In a servo, a potentiometer reads the angle of the output gear above it. This part couples the two, and any play in it becomes an error in position.

- The gear has a blind bore of 4.6 mm, open downward. Take its end face as z = 0.
- In that face, 1.4 mm off the axis, is a hole of 1.2 mm, 0.8 mm deep, which marks the gear's angle.
- The potentiometer's 3 mm shaft comes up on the same axis. Its top is at z = -4.45 mm, with a 0.3 mm chamfer. Two flats leave it 1.8 mm thick down to z = -6.65 mm, where it is round again. With gear and potentiometer both at mid-travel, the flats are parallel to the line from the axis to the off-centre hole.
- The gear is lowered onto the shaft at assembly and lifted off for service, many times if need be.
- Only the potentiometer's own small friction torque is carried, over 200 degrees.
- 100,000 a year.

Zero play on a bought shaft calls for a spring fit, and acetal gives a spring and a press fit in one moulding.

The head is 4.68 mm across and 1.5 mm long, pressed 0.08 mm into the bore. A 1.25 mm peg enters the off-centre hole, so the key can go in at only one angle and cannot creep round.

Two jaws hang from the head, 2.8 mm wide, 0.8 mm thick and 4.8 mm long. They end at z = -6.3 mm, above the round part of the shaft. Their gap is 1.55 mm, so the 1.8 mm blade spreads each by about 0.1 mm after draft. With 3.25 mm from root to contact, the strain is 1.5 x 0.1 x 0.75 / 3.25² = 1.1 %, which acetal bears repeatedly.

Chamfers inside the jaw tips lead the blade in. Spread, the jaws' corners still clear the bore by about 0.1 mm.

The part in CadQuery (millimetres):

```python
"""Potentiometer key. The head's underside is at z = 0, and the jaws hang from it."""

import cadquery as cq

DRAFT = 0.5
LEAD_IN = 0.3
EDGE_R = 0.2
KEY_BORE = 4.6
KEY_PRESS = 0.08
KEY_HEAD_L = 1.5
PEG_HOLE = 1.2
PEG_PRESS = 0.05
PEG_L = 0.7
PEG_X = -1.4
JAW_L, JAW_W, JAW_T, JAW_PINCH = 4.8, 2.8, 0.8, 0.25
POT_BLADE = 1.8

gap = (POT_BLADE - JAW_PINCH) / 2

head = (
    cq.Workplane("XY")
    .circle((KEY_BORE + KEY_PRESS) / 2)
    .extrude(KEY_HEAD_L)
    .faces(">Z")
    .edges()
    .chamfer(LEAD_IN)
)

peg = (
    cq.Workplane("XY", origin=(PEG_X, 0, KEY_HEAD_L))
    .circle((PEG_HOLE + PEG_PRESS) / 2)
    .extrude(PEG_L)
    .faces(">Z")
    .edges()
    .chamfer(EDGE_R)
)

# The lead-in is on the inner edges of the jaw tips
jaws = (
    cq.Workplane("XY")
    .workplane(invert=True)
    .rarray(1, 2 * gap + JAW_T, 1, 2)
    .rect(JAW_W, JAW_T)
    .extrude(JAW_L, taper=DRAFT)
    .edges(
        cq.selectors.BoxSelector(
            (-0.1, -gap - JAW_T / 2, -JAW_L - 0.1),
            (0.1, gap + JAW_T / 2, -JAW_L + 0.1),
        )
    )
    .chamfer(LEAD_IN)
)

result = head.union(peg).union(jaws)
```
